Each jaw, 2,000 a year, moves 4 mm towards −y on this part, which runs in a ground channel from z 4.5 to 9 with its floor at x 11, behind 4.5 mm rollers at x 3, y ±14.5; x counts rearward and y, z from the axis at the gripper's front face, with the ends at y ±21. The finger sits against the plane y −5, held by M3 screws at x −3.9, z 3.3 and 9.3 with 4 × 3 mm hollow dowels round them, and a second jaw, turned half round the x axis, works below z 0. A 2 mm lever in the plane z 0 drives it through a 2 mm pin at x 9, y −14.5, past an opening in the channel's inner wall behind x 6.95 and beyond y −11.9; the grip is 40 N at x −20, or 79 N if this jaw meets the part first.

Grip and lever are 29 mm apart in x, so the part mainly resists tipping. Its rail is 37 mm long, nearly the full width less the stroke. A roller and the rail's far end then share the couple over 30 mm: 39 N at the normal grip, 77 N if this jaw meets the part first.

The steel is 16MnCr5, milled, case-hardened for the rollers and channel, and ground on the rail's four faces to 0.03 mm of play. The core stays tough, but the walls of 0.9 mm beside the pin's seat and 0.6 mm beside the dowels' would keep hardly any core if carburised: they could split under the press fits, and the M3 threads would be brittle. So lug and dog are coated with stop-off paint before carburising, and their holes filled with it; only the rail and neck take the hard case. The paint is washed out after the quench, before pin and dowels are pressed in.

A neck leads between the rollers to a lug 9.6 mm wide, which takes screws and dowels. The lug starts 0.2 mm above the middle plane, so the two jaws pass each other. A 6 mm well through the neck stores grease for both walls.

At one end a dog reaches down to 0.1 mm from the lever, which keeps the pin's overhang short. The pin's seat is reamed to 1.98 mm for a press fit.

The part in CadQuery (millimetres):

```python
"""Slide. The rail runs behind both rollers; a neck leads between them to the lug that carries the finger, and a dog reaches to the lever."""

import math
import cadquery as cq

M3 = (3, 0.5)
DRILL_POINT = 140
LEAD_IN = 0.3
PRESS = 0.01  # a pressed pin's hole is reamed this much under it
PILOT = 0.2  # a reamed hole is drilled this much under it
STROKE = 4  # of the piston and of each jaw
RUN = 0.03  # play between ground faces that run on each other; any slide fits any guide
BODY_W = 42
SLOT_DEPTH = 12.2
SHAFT_X = 3
SHAFT_Y = 14.5
GUIDE_FLOOR = 11
CHANNEL_LOW = 4.5
CHANNEL_HIGH = 9
CHANNEL_Z = (CHANNEL_LOW + CHANNEL_HIGH) / 2
PIN_D, PIN_MOUTH = 2, 2.5
SLIDE_PIN_L = 5.4
ARM, LEVER_T, LEVER_PLAY = 6, 2, 0.1
ROLLER_D = 4.5
FINGER_GAP = 10
BAR_L = 24
SCREW_X, SCREW_Z, SCREW_PITCH = -3.9, 3.3, 6
DOWEL_D = 4
DOWEL_L = 3
DOWEL_CHAMFER = 0.1
DOWEL_IN_LUG = DOWEL_L / 2
DOWEL_SPARE = 0.6  # a dowel's hole is drilled this much deeper than it is reamed
LUG_FRONT, LUG_W, LUG_CORNER, LUG_SEAT_CORNER, LUG_CHAMFER = -6.5, 9.6, 0.5, 0.3, 0.3
LUG_BACK, LUG_ROOT = -0.3, 0.5
LUG_GAP = 0.4  # the two lugs pass each other without touching
RAIL_FRONT, RAIL_BACK = SHAFT_X + ROLLER_D / 2, GUIDE_FLOOR - RUN
RAIL_LOW, RAIL_HIGH = CHANNEL_LOW + RUN / 2, CHANNEL_HIGH - RUN / 2
RAIL_END_GAP, RAIL_CORNER, RAIL_LEAD, NECK_R = 0.5, 1, 0.4, 4.2
RAIL_NEAR, RAIL_FAR = -BODY_W / 2 + RAIL_END_GAP + STROKE, BODY_W / 2 - RAIL_END_GAP
LUG_NEAR = -FINGER_GAP / 2
LUG_FAR = LUG_NEAR + LUG_W
WELL_X, WELL_D = 5.5, 6  # through the neck: holds grease for both walls of the channel
SLIDE_PIN_X = SHAFT_X + ARM
DOG_FRONT, DOG_W, DOG_LOW = 7.1, 4, LEVER_T / 2 + LEVER_PLAY  # carries the pin right up to the lever
PIN_DEPTH = SLIDE_PIN_L - 2 * DOG_LOW  # the pin stops on the end of its reamed seat
DOG_SEAT_D = PIN_D - 2 * PRESS  # still grips the pin after the quench
SCREW_ZS = (SCREW_Z, SCREW_Z + SCREW_PITCH)


def point_length(d):
    return d / 2 / math.tan(math.radians(DRILL_POINT / 2))


slide = (
    cq.Workplane("XY", origin=(0, 0, RAIL_LOW))
    .polyline([(LUG_BACK, LUG_NEAR), (RAIL_FRONT, LUG_NEAR), (RAIL_FRONT, RAIL_NEAR), (RAIL_BACK, RAIL_NEAR),
               (RAIL_BACK, RAIL_FAR), (RAIL_FRONT, RAIL_FAR), (RAIL_FRONT, LUG_FAR), (LUG_BACK, LUG_FAR)])
    .close()
    .extrude(RAIL_HIGH - RAIL_LOW)
)
slide = (
    slide.edges("|Z")
    .edges(cq.selectors.BoxSelector((SHAFT_X, -LUG_W, CHANNEL_LOW), (SHAFT_X + ROLLER_D, LUG_W, CHANNEL_HIGH)))
    .fillet(NECK_R)
)
slide = slide.edges("|Z").edges("<Y or >Y").fillet(RAIL_CORNER)
well = cq.Workplane("XY").center(WELL_X, LUG_NEAR + LUG_W / 2).circle(WELL_D / 2).extrude(BAR_L)
slide = slide.cut(well)

# Chamfers that lead the rail's ends along its channel, and keep its back edges off the channel's roots
end_leads = (
    cq.Workplane("YZ")
    .pushPoints([(RAIL_FAR, RAIL_LOW), (RAIL_FAR, RAIL_HIGH), (RAIL_NEAR, RAIL_HIGH)])
    .polygon(4, 2 * RAIL_LEAD)
    .extrude(SLOT_DEPTH)
)
back_leads = (
    cq.Workplane("XZ")
    .pushPoints([(RAIL_BACK, z) for z in (RAIL_LOW, RAIL_HIGH)])
    .polygon(4, 2 * LEAD_IN)
    .extrude(BODY_W, both=True)
)
slide = slide.cut(end_leads).cut(back_leads)

dog = (
    cq.Workplane("XY", origin=(DOG_FRONT, RAIL_NEAR, DOG_LOW))
    .box(RAIL_BACK - DOG_FRONT, DOG_W, CHANNEL_Z - DOG_LOW, centered=False)
    .edges("|Z and >X and <Y")
    .fillet(RAIL_CORNER)
)
lug = (
    cq.Workplane("XY", origin=(LUG_FRONT, LUG_NEAR, LUG_GAP / 2))
    .box(LUG_BACK - LUG_FRONT, LUG_W, (BAR_L - LUG_GAP) / 2, centered=False)
    .edges("|Z and <X and <Y")
    .fillet(LUG_SEAT_CORNER)
    .edges("|Z and <X and >Y")
    .fillet(LUG_CORNER)
)
slide = slide.union(dog).union(lug)
slide = (
    slide.edges("|Y")
    .edges(cq.selectors.BoxSelector((LUG_BACK - LUG_ROOT, -LUG_W, CHANNEL_LOW), (LUG_BACK + LUG_ROOT, LUG_W, CHANNEL_HIGH)))
    .fillet(LUG_ROOT)
)
lug_chamfer = (
    cq.Workplane("XZ")
    .center(LUG_FRONT, BAR_L / 2)
    .polygon(4, 2 * LUG_CHAMFER)
    .extrude(LUG_W, both=True)
)
slide = slide.cut(lug_chamfer)

# Press seats and threads: lug and dog are masked before carburising, and these holes filled, so that they stay tough
pilot_d, pilot_depth = PIN_D - PILOT, PIN_DEPTH + DOWEL_SPARE
pin_hole = (
    cq.Workplane("XZ", origin=(SLIDE_PIN_X, -SHAFT_Y, DOG_LOW))
    .polyline([(0, 0), (PIN_MOUTH / 2, 0), (DOG_SEAT_D / 2, (PIN_MOUTH - DOG_SEAT_D) / 2), (DOG_SEAT_D / 2, PIN_DEPTH),
               (pilot_d / 2, PIN_DEPTH), (pilot_d / 2, pilot_depth), (0, pilot_depth + point_length(pilot_d))])
    .close()
    .revolve(360, (0, 0, 0), (0, 1, 0))
)
slide = slide.cut(pin_hole)

lug_seat = cq.Workplane("XZ", origin=(0, LUG_NEAR, 0))
screws = [(SCREW_X, z) for z in SCREW_ZS]
slide = (
    slide.copyWorkplane(lug_seat)
    .pushPoints(screws)
    .cskHole(DOWEL_D - PRESS, DOWEL_D + 2 * DOWEL_CHAMFER, 90, DOWEL_IN_LUG)
)
slide = (
    slide.copyWorkplane(lug_seat)
    .pushPoints(screws)
    .cboreHole(M3[0], DOWEL_D - PILOT, DOWEL_IN_LUG + DOWEL_SPARE, LUG_W)
)

result = slide
```
